A small off-road vehicle has a welded floor frame. Two parallel cross tubes, each 20 mm square, lie 130 mm apart between their facing sides. This piece ties them together.

- It bridges the 130 mm gap square to both tubes and is welded to their sides.
- The middle one passes on the push when both wheels at one end strike a kerb: up to 4.8 kN along its length.
- A battery shelf slides along the cross tubes, so nothing may rise above their top faces. It may hang at most 5 mm below them.
- Outdoor use, coated after welding.
- 450 a year.

This is a short strut, so I use plain square tube of S235, 20 x 20 x 2 mm, sawn square at both ends to 130 mm. A 20 mm height lies flush with the cross tubes above and below, which keeps the shelf's path clear and adds nothing underneath. The welds across the top are ground flush before coating, or their beads would stand in that path. The flat ends meet flat tube sides, so no notching is needed.

The section has about 140 mm² of metal. At 4.8 kN that is 34 MPa, far below the 235 MPa yield, and at this length buckling does not matter. Strength would allow a thinner wall; 2 mm gives the weld enough metal to fuse with. There are no holes or other features, so each piece takes two saw cuts.

The model, in build123d:

```python
"""Sill."""

from build123d import *

AXLE_Y = 292.5
RAIL_D = 20
RAIL_X = 276
RAIL_Y = 366
DECK_Z = 405
TAB_T = 3
NUT_HOLE = 9
NUT_HEAD = 1.5
TRAY_STUD_X = 230
SIDE_X = RAIL_X + RAIL_D / 2
TUBE, TUBE_WALL, TUBE_ROUND = 20, 2, 2
CAGE_X, FLOOR_Z, FLOOR_BAR_Y = 160, 158, 75
BAY = 109  # room for the wishbones between two bulkheads, which a 10 x 120 shoulder screw spans
MID_Y = AXLE_Y - (BAY + TUBE) / 2
CAGE_IN, CAGE_LOW, CAGE_TOP = CAGE_X - TUBE / 2, FLOOR_Z - TUBE / 2, DECK_Z - TUBE
COPE_LIP = 4  # a coped bar runs this far past the middle of the deck rail
BAR_END = SIDE_X - NUT_HEAD - TAB_T
SILL_L = 2 * FLOOR_BAR_Y - TUBE
BULKHEAD_T = 6
KEEL_L = AXLE_Y - BAY / 2 - BULKHEAD_T - FLOOR_BAR_Y - TUBE / 2  # it takes the wheels' push from the bulkheads to the floor
CRUSH_D = 14
BOX_FIX_Y = 150
RESISTOR_X = 245
STRAP_Y = 110


def square_tube(plane):
    with BuildSketch(plane) as tube:
        RectangleRounded(TUBE, TUBE, TUBE_ROUND)
        Rectangle(TUBE - 2 * TUBE_WALL, TUBE - 2 * TUBE_WALL, mode=Mode.SUBTRACT)
    return tube.sketch


def discs(d, points, plane=Plane.XY):
    with BuildSketch(plane) as holes:
        with Locations(*points):
            Circle(d / 2)
    return holes.sketch


def cage_tube(start, end, copes=(), holes=()):
    """copes: where the deck rail crosses it; holes: (x, diameter, through both walls)."""
    with BuildPart() as tube:
        extrude(square_tube(Plane.YZ.offset(start)), end - start)
        if copes:
            extrude(discs(RAIL_D, [(x, TUBE / 2) for x in copes], Plane.XZ), TUBE, both=True, mode=Mode.SUBTRACT)
        for x, d, through in holes:
            extrude(discs(d, [(x, 0)]), TUBE, both=through, mode=Mode.SUBTRACT)
    return tube.part


TUBES = {  # start, end, copes, holes
    "Floor bar": (-BAR_END, BAR_END, (), [(RESISTOR_X, NUT_HOLE, False)]),
    "Sill": (0, SILL_L, (), ()),
    "Strap sill": (0, MID_Y - FLOOR_BAR_Y - TUBE, (), [(STRAP_Y - FLOOR_BAR_Y - TUBE / 2, CRUSH_D, True)]),
    "Keel": (0, KEEL_L, (), ()),
    "Post": (0, CAGE_TOP - CAGE_LOW, (), ()),
    "Deck beam": (-RAIL_Y - COPE_LIP, RAIL_Y + COPE_LIP, (-RAIL_Y, RAIL_Y), ()),
    "Deck bar": (-CAGE_IN, CAGE_IN, (), ()),
    "Outrigger": (CAGE_IN + TUBE, RAIL_X + COPE_LIP, (RAIL_X,), [(TRAY_STUD_X, CRUSH_D, True)]),
    "Box bar": (-MID_Y - TUBE / 2, MID_Y + TUBE / 2, (), [(y, NUT_HOLE, False) for y in (-BOX_FIX_Y, BOX_FIX_Y)]),
}

result = cage_tube(*TUBES['Sill'])
```
